- Lifts a 9.5 kg delivery drone together with five others; turns counter-clockwise seen from above.
- Thrust: 16 N in hover, 33 N at 5,400 rpm for seconds.
- Motor torque: 0.5 N m continuous, 1.0 N m for seconds.
- Seat: flat face 18 mm across. A 3.94 mm pilot stands 4 mm out of it on the axis. Two M3 threads lie 12 mm apart, centred on the pilot. A 21 mm clamp plate with matching holes lies on the other side. The motor's bell, 56 mm across, lies 4 mm behind the seat.
- Of a drone's three, one stands on its motor and two hang under theirs, so either face of the hub must fit the seat.
- The nearest rotor axis is 512 mm away, with a rotor of the same size; keep at least 50 mm between tips.
- At one motor a leg fitting, 26 mm across, stands 274 mm from the axis, level with the blades.
- Flies forward in rain, so each blade's load rises and falls once a turn.
- Make 600 a year.

Hover time favours a large disc. At 430 mm the tips keep 82 mm apart and pass the leg fitting by 46 mm. The pitch is about 183 mm (7.2 in), for 17 N at 3,850 rpm and 33 N at 5,400 rpm.

Two blades in glass-filled nylon come out of one mould with their twist finished, which suits 600 a year. Both edges keep a 0.8 mm land where the mould parts, so no feather edge has to fill.

The root decides the strength. Half the full thrust, 16.5 N, acts about 135 mm beyond the hub's edge. The aerofoil there is 22 mm wide and 4.5 mm thick, with a modulus of some 36 mm3, which gives about 60 MPa. At 5,400 rpm the blade, 21 g with its centre 97 mm out, also pulls with some 650 N, which adds 9 MPa: about 70 MPa in all; hover gives half. The chord grows to 43 mm at 92 mm radius, and the thickness falls to 1.2 mm at the tip. The rim of a plain round hub would stand about 0.9 mm below the blade's underside, which thrust puts in tension, and meet it in a sharp corner that can double the stress; so shallow a step has no room for a full blend of 2 mm radius. The hub's underside is therefore bevelled, by 1.6 mm over the outer 4 mm, and the blade's thick middle leaves the bevel with a bend of only some 15 degrees. The mould has a ridge along that line, which is stoned to 2 mm radius; that adds a few hundredths of a millimetre to the part. A step remains only within about 2 mm of the blade's edges, where the blade is thin and the stress lower. Fatigue remains to be tested.

The hub is 30 mm across and 5 mm thick, flat over 22 mm underneath for the seat or the clamp plate, with a 4.1 mm bore for the pilot and two 3.2 mm screw holes.

CAD program (CadQuery, mm):

```python
"""Propeller CCW. z = 0 is the middle of the hub, 2.5 from the seat; +z points up in flight."""

import math
import cadquery as cq

BOLT_HOLE = 3.2
PROP_PITCH = 12
PROP_PILOT = 4
PROP_SCREWS = [(-PROP_PITCH / 2, 0), (PROP_PITCH / 2, 0)]
BLADE = [(9.5, 21, 0, 4.5), (20, 24, 8, 4.5), (32, 30, 16, 4.2), (48, 37, 22, 3.8), (68, 42, 23, 3.6), (92, 43, 17.5, 3.3), (118, 41, 14, 2.9),
         (144, 37, 11.5, 2.5), (168, 32, 10, 2.1), (188, 26, 9, 1.8), (204, 19, 8, 1.5), (215, 9, 7.5, 1.2)]
PROP_HUB_D = 30
PROP_HUB_T = 5
PROP_FLAT_D, PROP_BEVEL = 22, 1.6  # under the hub: the flat takes the seat or the clamp plate
BLADE_LAND = 0.8
BLADE_CAMBER = 0.04


def blade_section(radius, chord, angle, thickness, spin):
    """An aerofoil across the blade, with a narrow land at both edges, where the mould parts."""
    slope, sides = math.tan(math.radians(angle)), []
    for side in (1, -1):
        points = []
        for t, full in ((0, 0), (0.08, 0.55), (0.3, 1), (0.55, 0.85), (0.8, 0.43), (1, 0)):
            ahead = (0.45 - t) * chord
            camber = 4 * t * (1 - t) * BLADE_CAMBER * chord * min(angle / 6, 1)
            points.append(cq.Vector(radius, spin * ahead, ahead * slope + camber + side * (BLADE_LAND + full * (thickness - BLADE_LAND)) / 2))
        sides.append(points)
    upper, lower = sides
    return cq.Wire.assembleEdges([
        cq.Edge.makeSpline(upper),
        cq.Edge.makeLine(upper[-1], lower[-1]),
        cq.Edge.makeSpline(lower[::-1]),
        cq.Edge.makeLine(lower[0], upper[0]),
    ])


def blade_body(spin):
    return cq.Workplane(obj=cq.Solid.makeLoft([blade_section(*row, spin) for row in BLADE]))


spin = 1

blade = blade_body(spin)

# The bevel spares the blade's tension side a step; the mould's ridge where they meet is stoned to 2 mm radius
hub = (
    cq.Workplane("YZ")
    .polyline([
        (0, -PROP_HUB_T / 2),
        (PROP_FLAT_D / 2, -PROP_HUB_T / 2),
        (PROP_HUB_D / 2, PROP_BEVEL - PROP_HUB_T / 2),
        (PROP_HUB_D / 2, PROP_HUB_T / 2),
        (0, PROP_HUB_T / 2),
    ])
    .close()
    .revolve(360, (0, 0), (0, 1))
)

pilot = cq.Workplane("XY").circle(PROP_PILOT / 2 + 0.05).extrude(PROP_HUB_T, both=True)
screws = cq.Workplane("XY").pushPoints(PROP_SCREWS).circle(BOLT_HOLE / 2).extrude(PROP_HUB_T, both=True)

propeller = (
    hub
    .union(blade)
    .union(blade.rotate((0, 0, 0), (0, 0, 1), 180))
    .cut(pilot)
    .cut(screws)
)

result = propeller
```
